A hand lever under the seat of a rowing machine turns a pawl that locks the seat's height. I need the body that joins lever and pawl and turns on a fixed shaft.

The shaft is 11.96 mm in diameter and runs between two steel cheeks, 117 mm apart inside. Use our stock flanged bushes: bore 12 mm, barrel 18 mm across and 9 mm long, flange 24 mm across and 3 mm thick. The hand's rod is 14 mm round steel; its axis crosses the shaft's axis at mid-length and leans 10° sideways. The pawl is a steel flat, 56 mm wide and 8 mm thick, also at mid-length, 117° round from the rod. A torsion spring with a 28 mm inside diameter lies round the body.

The sitter's weight reaches it through the pawl as 2.0 kN, square to the shaft. 300 a year.

Rod and pawl are both steel and both must stay put, so the body is a thick S235 tube that they are welded to. It is 25 mm outside, which leaves the spring 1.5 mm all round.

At 110 mm long, plus two 3 mm flanges, it fills 116 of the 117 mm between the cheeks and can't wander.

The 13 mm bore clears the shaft, so only the bushes touch it. Their 18 mm seats, 12 mm deep with a small lead-in, are reamed in line after welding, because the welds pull the tube. As a beam on its bushes, the hub sees about 35 MPa from the 2.0 kN.

The rod stands in a flat-bottomed 14.2 mm seat at the 10° lean. It stops 9 mm from the axis, and because of the lean the wall left over the bore is 1.1 mm at its thinnest. The seat sets the rod's angle for the welder.

The model, in OpenSCAD:

```openscad
// Lever hub.

$fn = 96;

// H7 seats
HUB_D = 25;
HUB_L = 110;
HUB_BORE = 13;
HUB_SEAT = 9;
BUSH = [12, 18, 12, 24, 3];
BUSH_FIT = 18;

ROD_D = 14;
ROD_SKEW = 10;

CHAMFER = 0.5;
eps = 0.01;

module rod_seat() {
    rotate([ROD_SKEW - 90, 0, 0])
        translate([0, 0, HUB_SEAT])
            cylinder(h = HUB_D / 2 + 2 - HUB_SEAT, d = ROD_D + 0.2);
}

// Bush pocket in the top end, with its chamfered mouth
module bush_seat() {
    translate([0, 0, HUB_L / 2 - BUSH[2]])
        cylinder(h = BUSH[2] + eps, d = BUSH_FIT);
    translate([0, 0, HUB_L / 2 - CHAMFER])
        cylinder(h = CHAMFER + eps, r1 = BUSH_FIT / 2, r2 = BUSH_FIT / 2 + CHAMFER + eps);
}

module hub() {
    difference() {
        cylinder(h = HUB_L, d = HUB_D, center = true);
        cylinder(h = HUB_L + 2 * eps, d = HUB_BORE, center = true);
        bush_seat();
        mirror([0, 0, 1]) bush_seat();
        rod_seat();
    }
}

hub();
```
